Under the stern of an underwater vehicle, one plate joins the rear frame, guards an upright thruster from below and takes the tether's pull. Positions: mm either side of the centreline / aft of the datum; heights from the floor line.

- Plates stand on it at height 10. M4 threads at 132.5/408, 100/464.3, 60/490, 79/535 and 79/604; 4 mm locating pins, 6 long, at 117/434.8 and 47/490.
- Tow plate on top, M5 bolts at 56/609 and 56/625.
- Thruster axis at 0/550: the duct is 92 across and ends at height 17. The propeller's rounded hub reaches down to height 2 and is 29 across at height 10.
- A 7 mm tether, never bent tighter than a 35 mm radius, must not reach the propeller.
- Pull at the tow plate: 1.5 kN aft or 200 N up.
- It slides over rock and concrete in sea water.
- 12 a year.

HDPE slides well, doesn't corrode and can be routed in one holding, all but the cone in its grille, so the skid is a 10 mm plate of it.

Two legs about 30 mm wide follow the slanted plates, joined by a 22 mm bar in front, and run into a tail 184 mm wide. The grille is cut straight into the tail. Six 5 mm bars leave slots 25 mm wide and at most about 45 mm long; a loop of tether, at least 70 mm across, can't get through them: over 45 mm it bulges 7.3 mm, less than the plate's thickness. The hub dips into the plate and needs room to turn, so the middle opening is a 90° cone, 36 mm wide on top and 16 mm below, which clears the hub by over 2 mm. It is cut from above, with the plate turned over. A straight 36 mm opening wouldn't keep the tether off the hub: a loop, 38.5 mm in outside radius, could bulge 38.5 - √(38.5² - 18²) = 4.5 mm into it, and the hub begins at 2 mm. Into 16 mm it bulges 38.5 - √(38.5² - 8²) = 0.8 mm, which leaves a gap of 1.2 mm. Wear underneath eats into that, so the skid is renewed when 0.5 mm has worn off and 0.5 mm of the gap is left. A stone that stands more than 2 mm up into the opening can still strike the hub.

Behind the grille a 36 mm bar carries the tow plate. The pull runs on into the legs. At their rear screws 22 mm of material is left on each: 1,500 / (2 x 22 x 10) = 3.4 MPa. All screws are countersunk from below, so no head catches on the ground. Pin holes are 4.1 mm.

The model, in CadQuery:

```python
"""Stern skid. Its grille keeps the tether out of the stern thruster, and its rear bar carries the tow plate"""

import math
import cadquery as cq

PLATE = 10
CORNER = 3.5  # inside corners of routed plates
STERN_Y = 485
PIN_D = 4
STERN_FOOT_X = 60
STERN_PIN_X = 47
STERN_END = 634
STERN_SKID = [(150, 383, 8), (150, 402, 10), (92, 511, 40), (92, STERN_END, 12)]
GUARD_HOLE, GUARD_RS, GUARD_BARS, GUARD_BAR = (8, 18), (23, 48), 6, 5  # the grille under the stern thruster; its middle opening widens upward
GUSSET_X = 79
GUSSET_FOOT_YS = (535, 604)
SLANT = 30  # of the plates that stand on the legs, from straight aft
AFT_AT = (140, 395)
AFT_STERN_SCREWS = (15, 80)
AFT_STERN_PIN = 46
PAD_X = 49
BRACKET_THICK = 6
STAND_OFF = PAD_X + BRACKET_THICK + PLATE / 2
TOW_BOLTS = [(56, 609), (56, 625)]
CLEARANCE = {2.5: 2.9, 3: 3.4, 4: 4.5, 5: 5.5, 8: 9}


def polar(r, angle):
    return r * math.cos(math.radians(angle)), r * math.sin(math.radians(angle))


def outline(corners):
    """A plate through corners (x, y, radius)."""
    body = cq.Workplane("XY").polyline([c[:2] for c in corners]).close().extrude(PLATE)
    for x, y, radius in corners:
        body = body.edges(cq.selectors.NearestToPointSelector((x, y, PLATE / 2))).fillet(radius)
    return body


def both_sides(half):
    return [*half, *[(-x, *rest) for x, *rest in reversed(half)]]


def aft_point(along):
    x, y = polar(along, 90 + SLANT)
    return AFT_AT[0] + x, AFT_AT[1] + y


STERN_AXIS = (0, STERN_Y + PLATE / 2 + STAND_OFF)
STERN_SCREW_HOLES = both_sides([aft_point(along) for along in AFT_STERN_SCREWS]
                               + [(STERN_FOOT_X, STERN_Y + PLATE / 2)]
                               + [(GUSSET_X, y) for y in GUSSET_FOOT_YS])
TOW_HOLES = both_sides(TOW_BOLTS)
PIN_HOLES = both_sides([aft_point(AFT_STERN_PIN), (STERN_PIN_X, STERN_Y + PLATE / 2)])

grille = cq.Workplane("XY").circle(GUARD_RS[1]).circle(GUARD_RS[0]).extrude(PLATE)
for i in range(GUARD_BARS // 2):
    bar = cq.Workplane("XY").box(3 * GUARD_RS[1], GUARD_BAR, 3 * PLATE)
    grille = grille.cut(bar.rotate((0, 0, 0), (0, 0, 1), i * 360 / GUARD_BARS))
grille = (
    grille.edges("|Z").fillet(CORNER)
    .rotate((0, 0, 0), (0, 0, 1), 90)
    .translate((*STERN_AXIS, 0))
)

plate = (
    outline(both_sides(STERN_SKID))
    .cut(outline(both_sides([(116, 405, 10), (72, STERN_Y - 4, 8)])))
    .cut(grille)
    # narrow below against the tether, wide above for the propeller's hub
    .cut(cq.Workplane(obj=cq.Solid.makeCone(*GUARD_HOLE, PLATE, pnt=cq.Vector(*STERN_AXIS, 0))))
)

# the screws enter from below
underside = cq.Workplane(cq.Plane(origin=(0, 0, 0), xDir=(-1, 0, 0), normal=(0, 0, -1)))
plate = (
    plate.copyWorkplane(underside)
    .pushPoints(STERN_SCREW_HOLES).cskHole(CLEARANCE[4], 2.25 * 4, 90)
    .copyWorkplane(underside)
    .pushPoints(TOW_HOLES).cskHole(CLEARANCE[5], 2.25 * 5, 90)
    .copyWorkplane(underside)
    .pushPoints(PIN_HOLES).hole(PIN_D + 0.1)
)

result = plate
```
